A gantry carriage carries a telescopic lift that passes down through it. Datum: the outer ram's axis; x across the rails, y along them.

- Underneath: four rail blocks at x -267 and 173, y ±125, each with M6 threads 35 x 35, 8 deep.
- Passing through: both rams, belt, slide and the lift's end buffers, within x -162 to 66 and y -62 to 110. The head's hose and lead hang through too, in a loop at y -78 that reaches y -82.
- On top: an upright 15 thick and 220 wide, front face at x 70; two 12 mm gussets behind it at y ±80; two 16 mm pillars at x -217, y ±140. All are screwed from below.
- Drive belts lie on the top face at x -330 and 236, under clamps 64 x 42 with four M5 screws.
- A cable arm sits on the rear edge, on two M5 screws at x 208 and 246.
- The lift's leads hang in a loop ahead of the front edge, at y -183.
- A home switch on the frame senses the underside from 3 mm below, at x -222.
- Hanging weight: 216 N at x 0 and 235 N at x -122.

One per machine, 40 a year.

Everything but the cable arm meets this part on two parallel faces, so it is a flat 6061-T6 plate, 620 x 330 x 15. The laser cuts the outline and the window. Holes and counterbores are then milled from both sides, the cable arm's two threads are cut in the rear edge, and the plate is anodised.

The window runs from x -190 to 70 and y -90 to 121. That leaves 28 mm beside the inner ram, 11 beside the slide, 8 beside the hose and 4 beside the end buffers. Its right edge is the upright's front face.

The window also makes the weakest section: two strips, 70 and 49 wide. The left rail carries (216 x 173 + 235 x 295) / 440 = 243 N. At the upright that gives 243 x 0.337 = 82 N m, or 18 MPa in 119 x 15 mm. Starts and stops multiply this, but it stays far below yield.

The block screws are sunk 6.5 mm, so their heads lie flush. The eight belt screws have threads through the full 15 mm.

The outline and the window alone would hold none of the neighbours, so the program's hole table adds 35 holes, all clear of the two strips:

- Blocks: sixteen of 6.6 mm, 35 x 35 about each block's middle, counterbored 11 x 6.5 from above.
- Upright: three of 6.6 mm at x 77.5, y -98, -25 and 25.
- Gussets: four of 6.6 mm at x 101 and 129, y ±80, counterbored 11 x 5 from below.
- Pillars: two of 6.6 mm at x -217, y ±140, counterbored 11 x 6.5 from below, so that the heads clear the home switch.
- Belt clamps: eight M5 threads at x -345.5, -314.5, 220.5 and 251.5, y -23 and 17.
- Cable arm: two M5 threads, 11 deep, in the middle of the rear edge at x 208 and 246.

The part in build123d (millimetres):

```python
"""Layer carriage."""

import math
from collections import defaultdict
from functools import cache
from types import SimpleNamespace as Sizes
from build123d import *

X, Y, Z = Vector(1, 0, 0), Vector(0, 1, 0), Vector(0, 0, 1)
BOTH = (-1, 1)
CUT = Mode.SUBTRACT
TUBE = 80
RING_Z = 1695
RING_TOP = RING_Z + TUBE
GUIDE_15 = Sizes(size=15, w=15, h=15, waist=11, screw=4, sink=5.3, top=28, gap=4.3, block=(62, 34), steel=39, holes=(26, 26), deep=5, kg_m=1.45)
GUIDE_20 = Sizes(size=20, w=20, h=17.5, waist=14.6, screw=5, sink=8.5, top=30, gap=4.6, block=(78, 44), steel=50, holes=(36, 32), deep=6, kg_m=2.21)
GUIDE_25 = Sizes(size=25, w=23, h=22, waist=16.6, screw=6, sink=9, top=40, gap=5.5, block=(84, 48), steel=58, holes=(35, 35), deep=8, kg_m=3.21)
HTD_5 = Sizes(name="5M", pitch=5, teeth=30, w=15, land=0.57, back=1.13, depth=2.1, face=22, flange=51, hub=33, clamp=60)
HTD_8 = Sizes(name="8M", pitch=8, teeth=20, w=20, land=0.69, back=1.54, depth=3.4, face=26, flange=57, hub=38, clamp=64)
SERVO_60 = Sizes(size=60, pilot=50, circle=70, screw=5, shaft=14, out=14, out_l=40, key=5, gear_l=80, motor_l=92, brake_l=27, ratio=5, torque=1.27,
                 name="60", overload=3)
SERVO_80 = Sizes(size=80, pilot=70, circle=90, screw=6, shaft=19, out=20, out_l=45, key=6, gear_l=105, motor_l=108, brake_l=33, ratio=10, torque=2.39,
                 name="80", overload=1.8)  # the drive's torque limit keeps within the gearbox's rating
SERVO_80_LIFT = Sizes(size=80, pilot=70, circle=90, screw=6, shaft=19, out=20, out_l=45, key=6, gear_l=111, motor_l=108, brake_l=33, ratio=12, torque=2.39,
                      name="80 two-stage", overload=1.8)
PAD_T = 12
ROW = Sizes(name="Row", x=460, y=428, axis_x=490, gauge=280, span=190, travel=(-20, 912), guide=GUIDE_20, belt=HTD_5, servo=SERVO_60, belt_sides=(-1,),
            plate=(-200, 205, 134), plate_t=12, window=(-40, -45, 92), upright_w=180, gusset_y=55, sink=5.5,
            lift=(-325, 100), lift_servo=SERVO_60, lift_guide=GUIDE_15, rail_gap=36, block_z=(1865, 1965), clamp_z=1870,
            ram=(60, 60), ram_z=(1517, 2365), motor_z=2405, idler_z=1685, cap_z=2447,
            tower=(210, 286), tower_y=385, folds=15, lid=(70, 205), hood=228)
LAYER = Sizes(name="Layer", x=1397, y=847, axis_x=1350, gauge=440, span=250, travel=(-425, 508), guide=GUIDE_25, belt=HTD_8, servo=SERVO_80, belt_sides=BOTH,
              plate=(-357, 263, 170), plate_t=15, window=(-190, -90, 121), upright_w=220, gusset_y=80, sink=6.5,
              lift=(-470, 5), lift_servo=SERVO_80_LIFT, lift_guide=GUIDE_20, rail_gap=60, block_z=(1885, 2025), clamp_z=1883,
              ram=(80, 100), ram_z=(1560, 2665), motor_z=2715, idler_z=1619, cap_z=2772,
              tower=(520, 450), tower_y=847, folds=27, lid=(260, 220), hood=536)
LOOP_ARM = (38, 46)
LOOP_Z = 2018
LOOP_OUT = 13
PLATE_TRIM = 10
for belt in (HTD_5, HTD_8):
    belt.r = belt.teeth * belt.pitch / (2 * math.pi)
    belt.outside = round(belt.r + belt.back, 1)
for unit in (ROW, LAYER):
    unit.plate_z = RING_TOP + PAD_T + unit.guide.top
    unit.plate_top = unit.plate_z + unit.plate_t
    unit.pulley_up = unit.plate_top + unit.belt.outside - RING_TOP
    unit.face = unit.ram[0] / 2 + unit.lift_guide.top  # from the ram's middle to the upright
    unit.rail_l = unit.travel[1] - unit.travel[0] + unit.span + unit.guide.block[0]
    unit.lift_rail_l = unit.lift[1] - unit.lift[0] + unit.block_z[1] - unit.block_z[0] + unit.lift_guide.block[0]
    unit.loop_y = unit.y - unit.plate[2] - LOOP_OUT
    unit.loop_ends = (Vector(unit.x + unit.face + unit.plate_t / 2, unit.loop_y, LOOP_Z),
                      Vector(unit.x + (LOOP_ARM[0] - unit.ram[0]) / 2, unit.loop_y, unit.plate_top - unit.lift[0] + 20))  # on the upright, on the ram
PITCH = {3: 0.5, 4: 0.7, 5: 0.8, 6: 1, 8: 1.25, 10: 1.5, 16: 1.5, 20: 2.5}
HOLES = defaultdict(list)  # each piece's hole table, in its own coordinates
SECTION_PLANE = {"X": Plane.YZ, "Y": Plane.XZ, "Z": Plane.XY}
ALONG = {"X": X, "Y": Y, "Z": Z}


def run(sketch, axis, start, end, mode=Mode.ADD):
    """Extrudes a section along an axis. The section's coordinates are y, z for X; x, z for Y; x, y for Z."""
    extrude((SECTION_PLANE[axis] * sketch).moved(Location(ALONG[axis] * start)), amount=end - start, dir=ALONG[axis], mode=mode)


def panel(axis, u, v, start, end, r=0, mode=Mode.ADD):
    """A flat rectangle from u[0] to u[1] and v[0] to v[1], square to an axis."""
    with BuildSketch() as outline:
        with Locations((mean(u), mean(v))):
            RectangleRounded(span(u), span(v), r) if r else Rectangle(span(u), span(v))
    run(outline.sketch, axis, start, end, mode)


def drill(name):
    """Cuts the holes of a piece's table. A blind thread is drilled three pitches deeper."""
    patterns = defaultdict(list)
    for hole in HOLES[name]:
        patterns[hole.d, hole.depth, hole.kind].append(Plane(origin=hole.at, z_dir=hole.way))
    from_mouth = dict(align=(Align.CENTER, Align.CENTER, Align.MIN), mode=CUT)
    for (d, depth, kind), mouths in patterns.items():
        with Locations(*mouths):
            Cone(d / 2, d / 2 - depth, depth, **from_mouth) if kind == "sunk" else Cylinder(d / 2, depth, **from_mouth)
            if kind == "blind":
                Cylinder((d - PITCH[d]) / 2, depth + 3 * PITCH[d], **from_mouth)


def span(pair):
    return pair[1] - pair[0]


def mean(pair):
    return (pair[0] + pair[1]) / 2


def carriage(unit):
    """About the ram's axis, with a window for the ram and its belt."""
    panel("Z", unit.plate[:2], (PLATE_TRIM - unit.plate[2], unit.plate[2]), 0, unit.plate_t, 10)
    panel("Z", (unit.window[0], unit.face), unit.window[1:], 0, unit.plate_t, 9, CUT)


BLOCK_HOLES = [(x + u, y + v) for x in (-267, 173) for y in (-125, 125) for u in (-17.5, 17.5) for v in (-17.5, 17.5)]
UPRIGHT_HOLES = [(77.5, y) for y in (-98, -25, 25)]
GUSSET_HOLES = [(x, y) for x in (101, 129) for y in (-80, 80)]
PILLAR_HOLES = [(-217, y) for y in (-140, 140)]
CLAMP_THREADS = [(x, y) for x in (-345.5, -314.5, 220.5, 251.5) for y in (-23, 17)]
ARM_THREADS = [(x, LAYER.plate[2]) for x in (208, 246)]  # in the rear edge


def bore(points, z, way, d, depth, kind="plain"):
    """Enters holes in the carriage's table, each by its mouth."""
    HOLES["Layer carriage"] += [Sizes(at=(x, y, z), way=way, d=d, depth=depth, kind=kind) for x, y in points]


bore(BLOCK_HOLES + UPRIGHT_HOLES + GUSSET_HOLES + PILLAR_HOLES, 0, Z, 6.6, LAYER.plate_t)
bore(BLOCK_HOLES, LAYER.plate_t, -Z, 11, LAYER.sink, "flat")
bore(GUSSET_HOLES, 0, Z, 11, 5, "flat")
bore(PILLAR_HOLES, 0, Z, 11, LAYER.sink, "flat")  # the heads clear the home switch
bore(CLAMP_THREADS, LAYER.plate_t, -Z, 5, LAYER.plate_t, "tapped")
bore(ARM_THREADS, LAYER.plate_t / 2, -Y, 5, 11, "blind")


@cache
def make_layer_carriage():
    with BuildPart() as part:
        carriage(LAYER)
        drill("Layer carriage")
    return part.part


result = make_layer_carriage()
```
